This rod turns a motor's rotation into push and pull for a joint of a robot hand. Each hand has six, and 500 hands are built a year.

Datum: the cross pin's centre, z outward along the rod.

- Slides in a hard-anodised 7 mm bore.
- Driven by a stainless M4 x 0.7 screw on its axis. When the rod is fully in, the screw's tip is at z = -3.6 and its front bearing's face at z = -20.3, where the rod must stop with 0.3 mm of overrun.
- A link or crank up to 2.4 mm thick, held by a 2 mm pin across x at z = 0, swings in the y-z plane.
- In one rod of the six, the crank has a horn, 2 mm thick, that reaches in from -y to 2 mm from the axis. It stops the rod 13 mm out, by meeting a square face at z = -11.5.
- A 3 x 3 x 6 mm parallel key on the +y side, centred at z = -15.2, with its top 5.4 mm from the axis, takes 49 N mm.
- A sensor's flat peg, 1.5 mm along z, enters from -y at z = -17.2 and ends 2.8 mm from the axis.
- 153 N when working, 370 N at rest.
- Greased, no other upkeep.

A separate nut would need room and a joint, so the rod is its own nut. Phosphor bronze runs well on the stainless screw; the part is turned to 6.95 mm, then milled and nickel-plated. The thread is plugged for the plating, because nickel would gall on the stainless screw.

The thread is 8.5 mm long, about twelve turns. In front of it a 4.3 mm window gives the screw's tip free room and lets chips out. This is the weakest section in tension: two segments of about 5 mm² each, so 370 N gives 37 MPa.

Beyond the window, a 2.5 mm fork takes the 2.4 mm link. Its two tines are solid, which gives the cross pin a full seat in each. The tail is square at z = -20, so it stops flat against the bearing after 0.3 mm.

The key's pocket is 0.02 mm undersize for a press fit. Its floor lies 2.4 mm from the axis, which leaves only 0.4 mm of bronze over the thread. I accept that because the key carries torque and no pull. The peg's notch leaves 0.2 mm under the peg.

The model, in CadQuery:

```python
"""Push rod."""

import cadquery as cq

RUN = 0.05  # play of the rod in its bore
PIN = 2
PRESS = 0.02
LEAD_IN = 0.3
ROD_D = 7
ROD_NOSE = 2.4
ROD_TAIL = -20
ROD_SLOT = 2.5
SCREW_D = 4
NUT_L = 8.5
KEY, KEY_Z, KEY_FLOOR = (3, 3, 6), -15.2, 2.4  # parallel key DIN 6885 A, pressed into the nut: it takes the screw's torque to the housing, and is one size up to fill the way that the link needs
ROD_WINDOW, ROD_WINDOW_TOP, ROD_WINDOW_R = 4.3, -2.6, 1.05  # the screw's room between the nut and the solid fork
PEG_Z = -17.2
PEG = (2.4, 1.5)
PEG_NOTCH = -2.6


def rod_openings():
    """The window and the fork, seen from the front."""
    bottom = ROD_TAIL + NUT_L
    window = (
        cq.Workplane("XY", origin=(0, 0, bottom))
        .box(ROD_WINDOW, 2 * ROD_D, ROD_WINDOW_TOP - bottom, centered=(True, True, False))
        .edges("|Y")
        .fillet(ROD_WINDOW_R)
    )
    fork = cq.Workplane("XY", origin=(0, 0, ROD_WINDOW_TOP - 1)).box(
        ROD_SLOT, 2 * ROD_D, ROD_NOSE + 3 - (ROD_WINDOW_TOP - 1), centered=(True, True, False)
    )
    return window.union(fork)


r, c, tapped = (ROD_D - RUN) / 2, LEAD_IN, ROD_TAIL + NUT_L + 2
rod = (
    cq.Workplane("XZ")
    .polyline([
        (SCREW_D / 2, ROD_TAIL),
        (r - c, ROD_TAIL),
        (r, ROD_TAIL + c),
        (r, ROD_NOSE - c),
        (r - c, ROD_NOSE),
        (0, ROD_NOSE),
        (0, tapped),
        (SCREW_D / 2, tapped),
    ])
    .close()
    .revolve(360, (0, 0, 0), (0, 1, 0))
)
rod = rod.cut(rod_openings())

peg_notch = cq.Workplane("XY").box(ROD_D, ROD_D, PEG[1]).translate((0, PEG_NOTCH - ROD_D / 2, PEG_Z))
keyway = (
    cq.Workplane("XZ", origin=(0, KEY_FLOOR, KEY_Z))
    .slot2D(KEY[2] - PRESS, KEY[0] - PRESS, 90)
    .extrude(-KEY[1])
)
rod = rod.cut(peg_notch).cut(keyway)

result = (
    rod.copyWorkplane(cq.Workplane("YZ", origin=(r, 0, 0)))
    .pushPoints([(0, 0)])
    .cskHole(PIN, PIN + 2 * LEAD_IN, 90)
)
```
